For sorting lessons a robot sets down loose plastic blocks, 26 × 54 × 14 mm with 3 mm corner radii, and needs a tray that keeps twelve of them together in one layer, whichever way their long sides point. The tray is fixed on a flat table 10 mm thick, in a free area of 165 × 225 mm, and nothing that holds it down may stand in the way of the blocks. Blocks arrive from above with a small placing error and weigh 28 g each; the room is a classroom, and 100 trays are needed a year.

Twelve blocks fit as four by three with the long sides one way, 104 × 162 mm, or as two by six the other way, 108 × 156. A pocket of 109.8 × 164.4 takes both, with at least 1.8 mm to spare in each direction.

The pocket is only 2 mm deep. That stops a block from sliding but leaves 12 mm standing proud. An 0.8 mm chamfer round the rim leads in a block that is set down slightly off.

The plate is 6061, 140 × 195 × 10, laser-cut, with the pocket and countersinks milled afterwards. Four M4 countersunk screws sit at ±56 and ±89 from the centre, beyond the pocket's ends, so their heads are flush and never under a block. The 3.2 mm pocket corners suit a 6 mm cutter.

The model, in build123d:

```python
"""Stacking plate."""

import math
from build123d import *

CLEAR = {3: 3.4, 4: 4.5, 5: 5.5, 6: 6.6, 8: 9, 10: 11}
SUNK_HEAD = 2.24  # ISO 10642: head diameter over thread diameter
CUT = Mode.SUBTRACT


def outline(*corners):
    """A polygon as a face; a corner (x, y, r) is rounded."""
    points, runs = [Vector(c[0], c[1]) for c in corners], []
    for k, corner in enumerate(corners):
        here = points[k]
        if len(corner) < 3 or not corner[2]:
            runs.append((here,))
            continue
        back, ahead = (points[k - 1] - here).normalized(), (points[(k + 1) % len(points)] - here).normalized()
        half, r = math.acos(back.dot(ahead)) / 2, corner[2]
        runs.append((here + back * (r / math.tan(half)), here + (back + ahead).normalized() * (r / math.sin(half) - r), here + ahead * (r / math.tan(half))))
    edges = []
    for run, following in zip(runs, runs[1:] + runs[:1]):
        if len(run) == 3:
            edges.append(Edge.make_three_point_arc(*run))
        if (run[-1] - following[0]).length > 1e-6:
            edges.append(Edge.make_line(run[-1], following[0]))
    face = Face(Wire(edges))
    return face if face.normal_at().Z > 0 else -face


def oblong(x0, x1, y0, y1, r=0):
    return outline((x0, y0, r), (x1, y0, r), (x1, y1, r), (x0, y1, r))


def prism(face, z0, z1, on=Plane.XY, taper=0):
    """The face extruded from z0 to z1 over a plane; with taper it narrows on the way."""
    face = on * face.moved(Location((0, 0, z0)))
    if not taper:
        return Solid.extrude(face, on.z_dir * (z1 - z0))
    return Solid.extrude_taper(face if z1 > z0 else -face, on.z_dir * (z1 - z0), taper)


def turned(profile, at=(0, 0), on=Plane.XY):
    """A profile of (diameter, z) corners, revolved."""
    section = Plane.XZ * outline(*[(c[0] / 2, *c[1:]) for c in profile])
    return on * Solid.revolve(section, 360, Axis.Z).moved(Location((*at, 0)))


def grid(xs, ys):
    return [(x, y) for x in xs for y in ys]


def both(value):
    return (-value, value)


def countersunk(m, points, z0, z1, on=Plane.XY):
    """Clearance holes from z0 to z1 with a 90 degree seat at z0."""
    seat = z0 + math.copysign((SUNK_HEAD * m - CLEAR[m]) / 2, z1 - z0)
    add([turned([(0, z0), (SUNK_HEAD * m, z0), (CLEAR[m], seat), (CLEAR[m], z1), (0, z1)], p, on) for p in points], mode=CUT)


def top_outline(length, width):
    return oblong(-length / 2, length / 2, -width / 2, width / 2, 2)


STORE = (140, 195, 10)
POCKET_DEPTH = 2
POCKET_LEAD = 0.8
BLOCK = (26, 54, 14)
BLOCK_GAP = 0.6
STORE_POCKET = tuple(count * (BLOCK[1] + BLOCK_GAP) + BLOCK_GAP for count in (2, 3))  # it takes twelve blocks either way round
STORE_SCREWS = grid(both(STORE[0] / 2 - 14), both(89))


def pocket_outline(size, at):
    return Pos(*at) * oblong(-size[0] / 2, size[0] / 2, -size[1] / 2, size[1] / 2, 3.2)


size = STORE
pocket = STORE_POCKET
at = (0, 0)
screws = STORE_SCREWS

with BuildPart() as p:
    add(prism(top_outline(*size[:2]), 0, size[2]))
    add(prism(pocket_outline(pocket, at), size[2] - POCKET_DEPTH, size[2]), mode=CUT)
    chamfer(p.faces().sort_by(Axis.Z)[-1].inner_wires()[0].edges(), POCKET_LEAD)
    countersunk(4, screws, size[2], 0)

result = p.part
```
